This piece hides the pelvis of a small walking robot; we need 20 a year. Measure from the midpoint between the hip joints, x to the left, y backward, z up. Three servos, each 32 mm wide, stand at x = -41, 0 and 41, from y = -20.5 to 29.5. They rest on a plate up to 117 mm wide whose top is at z = 36.5, with free 2.5 mm holes at x = ±20.5, y = -18.4 and 33. An upper plate, up to 61 mm wide, lies on the servos from z = 68.5 to 70.5; the heads of its eight screws, at x = ±13.5 and ±27.5, y = -12.5 and 3.5, reach z = 72.1.

The waist turns above z = 73 on a 35 mm bearing housing at x = 0, y = 18, and its leads swing behind y = 22, within x = ±36 and above z = 48.5. Below z = 32 the hip brackets sweep 48.3 mm round x = ±41, y = 18. Close the view between the hips from the front, and show no screws. It carries only handling loads and knocks.

The cover has to drop over servos that are already mounted, so it is a shell open below. Sintered PA12 suits it: 1.6 mm walls, and no supports to clear from inside.

Four 5.6 mm bosses stand on the plate, and a rebate leaves its edge 0.2 mm of play. Their 1.7 mm pilots take tapping screws from under the plate, out of sight, and short ribs tie the bosses to the walls. The top has an opening 36 mm wide, through which the bearing housing rises, and the back is cut away 72 mm wide above z = 48.5 for the moving leads. An opening with room for the upper plate's raised screw heads would be up to 84 mm wide, and would show those at x = ±27.5 beside the waist, which the brief forbids. The plate's designer is therefore asked to countersink its eight holes to 4.5 mm, for M2 x 5 countersunk screws that lie flush at z = 70.5; on raised heads this cover would stand 1.3 mm too high. The opening runs from y = 0 back to the cut for the leads, with its front end a half circle round the housing. A square end would bare the screws at x = ±13.5, y = 3.5 when the waist turns; they stand 19.8 mm from the housing's axis, so the round end, of 18 mm radius, keeps them under the top, all but 0.4 mm of their rims, at the foot of the gap round the housing, 0.5 mm wide and 1.9 mm deep. The top lies 0.3 mm over the plate.

A V-shaped rib in front runs down to z = 22. Below the rim it ends at y = -21.4, so that it drops past the plate's edge, and it stays 52 mm from the axes at x = ±41, y = 18, so the hip brackets pass.

The rib alone does not close the view between the hips. It is 11 to 14 mm wide below the rim, and the hip brackets, 36 mm wide, stand 46 mm apart, so it leaves 16 mm or more open on each side. The thighs swing up through that room and would hit a wider rib. A 1 mm rubber apron, 44 mm wide, is therefore glued to the rib's front from z = 22 to 34: it leaves only 1 mm open on each side, clears the brackets by 0.5 mm as they turn, and gives way to the thighs. It is a piece of its own, cut from sheet, and is not in the program below.

The part in FreeCAD (millimetres):

```python
"""Pelvis cover."""

import math
import FreeCAD as App
import Part
from FreeCAD import Vector

YOKE_T = 3
WALL = 1.6  # printed covers
PLAY = 0.2  # between a printed piece and what it lies against
PILOT = 1.7
TAPPING_L = 9.5
BOSS = 5.6  # round a tapping screw
FLANGE = 16
SPAN = 20.5
HIP_X = 41
YAW_Y = 18  # hip and trunk yaw axes
YOKE_H = 27
HUB_T = 2  # of a yaw hub, between yoke and horn
PELVIS_Z = YOKE_H + YOKE_T + HUB_T + SPAN  # middle of the three yaw servos
PELVIS_HALF, PELVIS_FRONT, PELVIS_REAR, PELVIS_LOW, PELVIS_TOP = 60, -23, 39, 33.4, 72.4
PELVIS_RIB = [(12.5, PELVIS_TOP), (5.5, 22)]
PELVIS_RIB_Y = -27
PELVIS_MOUTH = 18  # half width of the top's opening, and radius of its front end round the waist's bearing housing
PELVIS_SCREWS = [(20.5, -18.4), (20.5, 33)]
PELVIS_BEVEL = 3.8
HOUSING_D = 35
PELVIS_NOTCH = (36, 22, 48.5)  # half width, front and floor of the room in which the waist's leads swing
X, Y, Z = Vector(1, 0, 0), Vector(0, 1, 0), Vector(0, 0, 1)
FAR = 200


def pairs(points):
    return [*points, *[(-u, v) for u, v in points]]


def block(x0, x1, y0, y1, z0, z1):
    return Part.makeBox(x1 - x0, y1 - y0, z1 - z0, Vector(x0, y0, z0))


def boss(lo, hi, d, centres):
    return [Part.makeCylinder(d / 2, hi - lo, Vector(u, v, lo)) for u, v in centres]


def faceted(r, facets, wall=0):
    """A convex body within its facets (a point and the outward direction each), with edges rounded to r.
    With wall it is the room inside."""
    core = Part.makeBox(FAR, FAR, FAR, Vector(-FAR / 2, -FAR / 2, 0))
    for point, direction in facets:
        out = Vector(direction).normalize()
        outside = Part.makeBox(4 * FAR, 4 * FAR, 4 * FAR, Vector(-2 * FAR, -2 * FAR, 0))
        outside.Placement = App.Placement(point - out * r, App.Rotation(Z, out))
        core = core.cut(outside)
    return Part.makeSolid(core.Solids[0].makeOffsetShape(r - wall, 1e-4, inter=True, join=0))


belt = PELVIS_TOP - PELVIS_BEVEL
shape = [
    (Vector(0, 0, 10), -Z),
    (Vector(0, 0, PELVIS_TOP), Z),
    (Vector(0, PELVIS_FRONT, 0), -Y),
    (Vector(0, PELVIS_REAR, 0), Y),
]
for s in (1, -1):
    shape += [
        (Vector(s * PELVIS_HALF, 0, 0), X * s),
        (Vector(s * PELVIS_HALF, 0, belt), X * s + Z),
        (Vector(s * PELVIS_HALF, 26, 0), Vector(s * (PELVIS_REAR - 26), PELVIS_HALF - 48, 0)),
    ]
shape.append((Vector(0, PELVIS_FRONT, belt), Z - Y))
floor = PELVIS_Z - FLANGE

room = faceted(2.5, shape, WALL)
room = room.cut(boss(floor, PELVIS_TOP, BOSS, pairs(PELVIS_SCREWS)))
room = room.cut([block(u - 1, u + 1, min(v, v + math.copysign(6, v)), max(v, v + math.copysign(6, v)), floor, PELVIS_TOP)
                 for u, v in pairs(PELVIS_SCREWS)])

# the V rib, whose flat front carries the rubber apron; below the rim, all of it behind the front wall is cut off again
(rib_top, _), (rib_low, rib_z) = PELVIS_RIB
a, b = Vector(0, PELVIS_RIB_Y, belt - 2), Vector(0, PELVIS_FRONT + 2.5, PELVIS_TOP - 0.5)
rib = [(Vector(0, 0, rib_z), -Z), (b, Z), (a, -Y), (Vector(0, -5, 0), Y), (a, X.cross(b - a))]
for s in (1, -1):
    rib.append((Vector(s * rib_low, 0, rib_z), Vector(s * (PELVIS_TOP - rib_z), 0, rib_low - rib_top)))
crotch = faceted(1.5, rib)
behind = [(FAR, PELVIS_LOW - 0.4), (PELVIS_FRONT + 1, PELVIS_LOW - 0.4), (PELVIS_FRONT + 1, belt), (PELVIS_FRONT + 6, belt + 5), (FAR, FAR)]
behind = Part.makePolygon([Vector(-FAR, y, z) for y, z in [*behind, behind[0]]])
crotch = crotch.cut(Part.Face(behind).extrude(X * (2 * FAR)))

cover = faceted(2.5, shape).cut(room)
cover = cover.cut(block(-FAR, FAR, -FAR, FAR, 0, PELVIS_LOW))
cover = cover.fuse(crotch).removeSplitter()
cover = cover.cut(block(-20, 20, PELVIS_FRONT + WALL, FAR, 0, PELVIS_LOW))

# the upper plate's countersunk screws stay under the top
mouth = block(-PELVIS_MOUTH, PELVIS_MOUTH, YAW_Y, FAR, PELVIS_TOP - 3, FAR)
mouth = mouth.fuse(Part.makeCylinder(PELVIS_MOUTH, FAR - PELVIS_TOP + 3, Vector(0, YAW_Y, PELVIS_TOP - 3))).removeSplitter()
cover = cover.cut(mouth)

notch = block(-PELVIS_NOTCH[0], PELVIS_NOTCH[0], PELVIS_NOTCH[1], FAR, PELVIS_NOTCH[2], FAR)
notch = notch.makeFillet(4, [e for e in notch.Edges
                             if e.CenterOfMass.z < PELVIS_NOTCH[2] + 1 and abs(e.CenterOfMass.x) > PELVIS_NOTCH[0] - 1])
cover = cover.cut(notch)
cover = cover.cut(boss(floor, floor + TAPPING_L, PILOT, pairs(PELVIS_SCREWS)))

# rebate for the plate
r = HOUSING_D / 2 + PLAY
centre = Vector(HIP_X, YAW_Y, PELVIS_LOW)
inner = Vector(HIP_X, PELVIS_FRONT + 4, PELVIS_LOW)
outer = Vector(PELVIS_HALF - 2.3, PELVIS_FRONT + 4, PELVIS_LOW)
tangents = []
for corner, side in ((outer, 1), (inner, -1)):
    lean = r / (centre - corner).Length
    way = (centre - corner).normalize()
    tangents.append(centre + (way.cross(Z) * (side * math.sqrt(1 - lean ** 2)) - way * lean) * r)
rebate = Part.Wire([
    Part.LineSegment(inner, outer).toShape(),
    Part.LineSegment(outer, tangents[0]).toShape(),
    Part.Arc(tangents[0], centre + Y * r, tangents[1]).toShape(),
    Part.LineSegment(tangents[1], inner).toShape(),
])
rebate = Part.Face(rebate).extrude(Z * (floor + PLAY - PELVIS_LOW))
cover = cover.cut([rebate, rebate.mirror(Vector(0, 0, 0), X)])

result = cover.removeSplitter()
Part.show(result)
```
